A fingerless glove that senses the healthy hand is made of a flat palm and a raised back, both slit between the fingers. Something has to close the sides of two neighbouring fingers at each slit. Datum: the centre of the slit's round end, on the palm's upper face.

- Back: 2 mm cloth, its underside 16 mm above the datum; its slit ends in a radius of 3.8 mm.
- Palm: 2 mm cloth; its slit ends in a radius of 1.6 mm.
- The slit's sides open by 6° toward the fingertips.
- From the datum to the glove's finger edge, along the glove: 26, 27 and 29 mm at the three slits, which run 4°, 5° and 8° askew to that line. One part is to serve all three.
- It must bend with the fingers and be soft against their sides.
- 60,000 a year.

One strip folded once gives both fingers their side walls and leaves no seam in the web, where it would rub. It is die cut from 2 mm neoprene cloth, like back and palm, and sewn to both.

The strip is 17 mm wide. Standing on the palm, it reaches 1 mm into the thickness of the back, so the edges meet for sewing. The fold turns by 174°, which leaves the walls open by the slit's 6°. Its inside radius is 2 mm and its outside 4 mm, so it bites 0.2 mm into the edge of the back's slit, and stands on the palm 0.4 mm in from the edge of that slit.

Each wall is 28 mm long. At the longest slit, which runs 8° askew, one wall falls about 1 mm short of the finger edge and the other about 2 mm; at the shortest they stand up to 2 mm proud. I accept both for having one pattern. The flat blank is about 65 mm long.

The part in build123d (millimetres):

```python
"""Gusset. Stands in a slit between back and palm, and gives two fingers their sides.

Drawn lying on its side: X runs up from the palm, -Y toward the fingertips, and the datum is at (0, 0, -2).
"""

from math import atan2, degrees, hypot
from build123d import *

CLOTH = 2
FOLD_R = 2
GUSSET_L, GUSSET_H, GUSSET_SPREAD = 28, 17, 3


def rounded(corners, plane=Plane.XY):
    """A face through corners (x, y, radius), anticlockwise."""
    with BuildSketch(plane) as outline:
        Polygon(*[c[:2] for c in corners], align=None)
        for x, y, radius in corners:
            if radius:
                fillet(outline.vertices().sort_by_distance((x, y, 0))[0], radius)
    return outline.sketch


def oblong(x0, y0, x1, y1, radius=0):
    return [(x0, y0, radius), (x1, y0, radius), (x1, y1, radius), (x0, y1, radius)]


def cut_from_sheet(corners, thickness, *holes):
    with BuildPart() as panel:
        extrude(rounded(corners), thickness, dir=(0, 0, 1))
        for hole in holes:
            extrude(rounded(hole), thickness, dir=(0, 0, 1), mode=Mode.SUBTRACT)
    return panel.part


def edge_frame(corners, edge):
    """The frame in the middle of an outline's edge, with y outward, and half the edge's length."""
    (x0, y0, _), (x1, y1, _) = corners[edge:edge + 2]
    return Pos((x0 + x1) / 2, (y0 + y1) / 2) * Rot(Z=degrees(atan2(y0 - y1, x0 - x1))), hypot(x1 - x0, y1 - y0) / 2


def turned_under(turn, radius):
    return Pos(Z=-radius) * Rot(X=-turn) * Pos(Z=radius)


def flap_outline(half, shape):
    """A flap from its fold: a plain length, or its further corners."""
    return [(-half, 0, 0), (half, 0, 0), *(shape if isinstance(shape, list) else [(half, shape, 0), (-half, shape, 0)])]


def folded(corners, flaps, thickness=CLOTH):
    """Cloth with flaps that are turned under. A flap is (edge, turn, inside radius, shape, flaps of its own)."""
    with BuildPart() as cloth:
        add(cut_from_sheet(corners, thickness))
        for edge, turn, radius, shape, own in flaps:
            frame, half = edge_frame(corners, edge)
            revolve(frame * rounded(oblong(-half, 0, half, thickness), Plane.XZ), Axis((0, 0, -radius), (-1, 0, 0)).located(frame), turn)
            add(frame * turned_under(turn, radius) * folded(flap_outline(half, shape), own, thickness))
    return cloth.part


GUSSET = oblong(0, -GUSSET_L, GUSSET_H, 0), [(2, 180 - 2 * GUSSET_SPREAD, FOLD_R, GUSSET_L, [])]

result = folded(*GUSSET)
```
